- A robot's lower arm has a flat side face with two openings, each 44 mm wide and 64 mm long. Their centres lie 65 mm either side of the datum, on the arm's centre line.
- The piece covers both openings and holds a 22 mm cable conduit that runs along the centre line.
- The conduit wears a rubber sleeve, 28.6 mm across, at each end of the piece. The sleeves should be lightly squeezed against the arm.
- Six M4 taps in the arm: 33 mm either side of the centre line, at −92, 0 and +92 mm along it.
- Two clamps for a welding cable and a gas hose ride on top, 80 mm either side of the datum, each on one M5 stud.
- It sees welding spatter, and the arm swings at 210°/s.
- 1,200 a year.

One bent sheet can do both jobs: a hat section whose crown holds the conduit and, with the flanges, covers the openings. It is 2 mm aluminium 5052, which bends well, laser-cut and given four bends with a 2 mm inside radius.

The hat is 32 mm wide and 28 mm high inside, so it squeezes the 28.6 mm sleeves by 0.6 mm against the arm. At 210 mm long, it passes the outer ends of the openings by 8 mm. At 80 mm wide, it leaves 7 mm from the screws' centres to the edge.

The six screw holes are 4.5 mm. Two 5 mm holes in the crown, 160 mm apart, take the clamps' studs, so the welding cable and hose need no bracket of their own.

CAD program (build123d, mm):

```python
"""Harness cover. A hat section that holds the conduit to the lower arm and shuts the arm's windows."""

import math
from typing import NamedTuple
from build123d import *

STOCK = 3
LEAD_IN = 0.5
CORD_GROOVE = 3
RAMP_LONG, RAMP_ANGLE, RAMP_ROUND = 1.5, 20, 2  # lead-in of a bore that an O-ring enters, ISO 3601-2
PITCH = {3: 0.5, 4: 0.7, 5: 0.8, 6: 1, 8: 1.25, 10: 1.5, 12: 1.75, 16: 2}
CLEAR = {3: 3.4, 4: 4.5, 5: 5.5, 6: 6.6, 8: 9, 10: 11, 16: 18}
SHEET = 2
CUSHION_D = 28
ARM_BACK = 142
UP, DOWN, REAR, FRONT, FAR, NEAR = (Vector(*v) for v in ((0, 0, 1), (0, 0, -1), (1, 0, 0), (-1, 0, 0), (0, 1, 0), (0, -1, 0)))
ORIGIN = Vector(0, 0, 0)


def facing(way, point=ORIGIN):
    """The plane through a point that looks that way."""
    across = FAR if abs(way.X) > 0.9 else REAR
    return Plane(point, x_dir=across - way * way.dot(across), z_dir=way)


def at(way, point=ORIGIN, turn=0):
    """The place of a piece whose own z points that way."""
    return facing(way, point).location * Rot(0, 0, turn)


def outline(corners):
    """A sketch through corners (x, y), or (x, y, radius) where they are rounded."""
    with BuildSketch() as sketch:
        with BuildLine():
            Polyline([c[:2] for c in corners], close=True)
        make_face()
        for x, y, radius in (c for c in corners if len(c) == 3):
            fillet(sketch.vertices().sort_by_distance((x, y, 0))[0], radius)
    return sketch.sketch


def oblong(x0, x1, y0, y1, radius=0):
    return outline([(x, y, radius) if radius else (x, y) for x, y in ((x0, y0), (x1, y0), (x1, y1), (x0, y1))])


def pad(sketch, plane, high, draft=0.0, mode=Mode.ADD):
    """Extrudes a sketch from a plane; a negative height goes behind the plane."""
    way = plane.z_dir * math.copysign(1, high)
    faces = [f if f.normal_at().dot(way) > 0 else -f for f in (plane * sketch).faces()]
    return extrude(faces, abs(high), dir=way, taper=draft, mode=mode)


def stepped(*steps, bore=0):
    """The profile of a shaft or sleeve, from steps of (diameter, from, to)."""
    return [(bore / 2, steps[0][1]), *((d / 2, z) for d, *ends in steps for z in ends), (bore / 2, steps[-1][2])]


class Holes(NamedTuple):
    """Like holes: "drill", "blind" (with the drill's point), "tap", "ream", "sink" (flat-bottomed), "bore" (with a ramp for an O-ring), "seat" (bored, with a lead-in) or "groove" (for an O-ring in a face).
    way points out of the metal; above is how far metal may stand over the points."""
    kind: str
    way: Vector
    points: list
    d: float
    depth: float
    above: float = 0

    def places(self, lift=0.0):
        return [at(self.way, Vector(p) + self.way * lift) for p in self.points]

    def profile(self):
        r = self.d / 2
        if self.kind == "tap":  # the tap drill goes three pitches deeper
            return stepped((self.d - PITCH[self.d], -self.depth - 3 * PITCH[self.d], -self.depth), (self.d, -self.depth, self.above))
        if self.kind == "groove":
            return stepped((self.d + CORD_GROOVE, -self.depth, 0), bore=self.d - CORD_GROOVE)
        if self.kind == "blind":
            return [(0, -self.depth - 0.3 * self.d), (r, -self.depth), (r, self.above), (0, self.above)]
        if self.kind == "bore":
            return [(0, -self.depth), (r, -self.depth), (r, -RAMP_LONG, RAMP_ROUND), (r + RAMP_LONG * math.tan(math.radians(RAMP_ANGLE)), 0), (0, 0)]
        if self.kind == "seat":
            return [(0, -self.depth), (r, -self.depth), (r, -LEAD_IN), (r + LEAD_IN, 0), (0, 0)]
        return stepped((self.d, -self.depth, self.above))

    def threads(self):
        return [{"male": False, "d": self.d, "pitch": PITCH[self.d], "from": Vector(p), "to": Vector(p) - self.way * self.depth} for p in self.points]


class Flat(NamedTuple):
    """A milled face or pocket: all that stands over it, within wide x long, is cut away."""
    way: Vector
    centre: tuple
    wide: float
    long: float
    above: float = 2 * STOCK
    corner: float = 10.5


def machine(cuts):
    """Cuts faces and holes into the piece that is being built, in their order."""
    for cut in cuts:
        if isinstance(cut, Flat):
            pad(oblong(-cut.wide / 2, cut.wide / 2, -cut.long / 2, cut.long / 2, cut.corner), facing(cut.way, cut.centre), cut.above, mode=Mode.SUBTRACT)
        else:
            hole = Solid.revolve((Plane.XZ * outline(cut.profile())).face(), 360, Axis.Z)
            add([place * hole for place in cut.places()], mode=Mode.SUBTRACT)


HARNESS_COVER, HARNESS_LONG, HARNESS_WIDE = Vector(14, ARM_BACK, 280), 210, 80
HARNESS_TAPS = Holes("tap", FAR, [HARNESS_COVER + (x, 0, z) for x in (-33, 33) for z in (-92, 0, 92)], 4, 8.5)


def seen_from(taps, centre):
    """The clearance holes for these taps, in a flat that lies on them."""
    return CLEAR[taps.d], [facing(taps.way, centre).to_local_coords(Vector(p)) for p in taps.points]


HAT_WIDE, HAT_HIGH, HAT_BEND = 36, CUSHION_D + SHEET, 2  # outside sizes and inside radius
COVER_STUD = Holes("drill", UP, [Vector(0, 0, SHEET)], 5, SHEET)  # studs for the clamps of welding cable and gas hose
HAT_STUDS = COVER_STUD._replace(points=[Vector(0, y, HAT_HIGH) for y in (-80, 80)])

edge, side, out = HARNESS_WIDE / 2, HAT_WIDE / 2, HAT_BEND + SHEET
half = [(side - SHEET, HAT_HIGH - SHEET, HAT_BEND), (side - SHEET, 0, out), (edge, 0), (edge, SHEET), (side, SHEET, HAT_BEND), (side, HAT_HIGH, out)]
with BuildPart() as cover:
    pad(outline(half + [(-x, *rest) for x, *rest in half[::-1]]), facing(NEAR, (0, HARNESS_LONG / 2, 0)), HARNESS_LONG)
    machine([Holes("drill", DOWN, seen_from(HARNESS_TAPS, HARNESS_COVER)[1], CLEAR[4], SHEET), HAT_STUDS])

result = cover.part
```
